- As a prosthetic finger's knuckle bends by 90°, this part makes the middle joint follow by about 65°.
- Datum: the knuckle's axis, with the straight finger along x and the palm side toward z. A 2.5 mm hinge pin runs through the datum, across the part's path.
- One end turns on a 2.5 mm pin fixed to the palm, 3.7 mm from the datum at −50°.
- The other turns on a 2 mm pin in the middle segment. That pin is 4.7 mm from the middle joint at +70°, and the joint is at x = 35.
- It works in a passage 2.1 mm wide.
- Pull: up to 720 N, in the fist, when an overloaded finger lets go.
- Play at the pins shows many times over at the fingertip. The part's edge shows at the joints of a white finger.
- Three fingers an arm, so 150 a year.

The pin positions fix the holes 35.0 mm apart. The path between them is the real choice. In the fist, a straight bar's centre line would pass 1.9 mm from the knuckle pin's centre. The bar's half width and the pin's radius need 1.3 + 1.25 = 2.55 mm. So the link bows away from the pin, by up to 2.7 mm.

A bowed link bends when pulled. A web fills the inside of the knee and stiffens it. Where the web begins, the 2.6 × 1.5 mm bar lies 1.5 mm off the line of pull, and 720 N gives about 650 MPa of bending plus 185 of tension. Annealed stainless would yield, so the link is laser-cut from hard 301 spring strip and stays flat.

At 1.5 mm thick it has 0.3 mm each side in its passage. The eyes are 4.5 and 4.2 mm across. Their holes are reamed in one jig to 2.53 and 2.03 mm, to keep play small. Paint matches the finger.

CAD program (CadQuery, mm):

```python
"""Finger first link, drawn flat: the origin is on the knuckle's axis and X runs along the finger, but the brief's z is Y here, and Z is the thickness."""

import math
import cadquery as cq

LENGTH = 35
LINK_T = 1.5
LINK_EYE = 2.1
LINK_W = 2.6
EYE_D = 2.03
ANCHOR, CRANK = (3.7, -50), (4.7, 70)  # radius, angle of the link's pins about their joints
KNUCKLE_EYE = (2.25, 2.53)


def polar(r, angle):
    return r * math.cos(math.radians(angle)), r * math.sin(math.radians(angle))


def link_path(length, crank):
    """The link's centre line with its digit straight; it bows round both joint pins."""
    (ax, az), (bx, bz) = polar(*ANCHOR), polar(*crank)
    return [(ax, az), (ax + 9, az - 0.9), (length + bx - 4.5, bz + 0.4), (length + bx, bz)]


def slot(a, b):
    """A bar with round ends centred on a and b."""
    mid, run = (a + b) / 2, b - a
    angle = math.degrees(math.atan2(run.y, run.x))
    return cq.Workplane("XY", origin=mid.toTuple()).slot2D(run.Length + LINK_W, LINK_W, angle).extrude(LINK_T)


path = [cq.Vector(*p) for p in link_path(LENGTH, CRANK)]
web = [path[1] + (end - path[1]).normalized() * far for end, far in ((path[0], 4), (path[2], 8))]  # it stiffens a first link's knee
eyes = [(path[0], *KNUCKLE_EYE), (path[-1], LINK_EYE, EYE_D)]  # centre, radius and bore

result = slot(path[0], path[1])
for a, b in (*zip(path[1:], path[2:]), web):
    result = result.union(slot(a, b))
for p, r, _ in eyes:
    result = result.union(cq.Workplane("XY").moveTo(p.x, p.y).circle(r).extrude(LINK_T))
for p, _, d in eyes:
    result = result.cut(cq.Workplane("XY").moveTo(p.x, p.y).circle(d / 2).extrude(LINK_T))
```
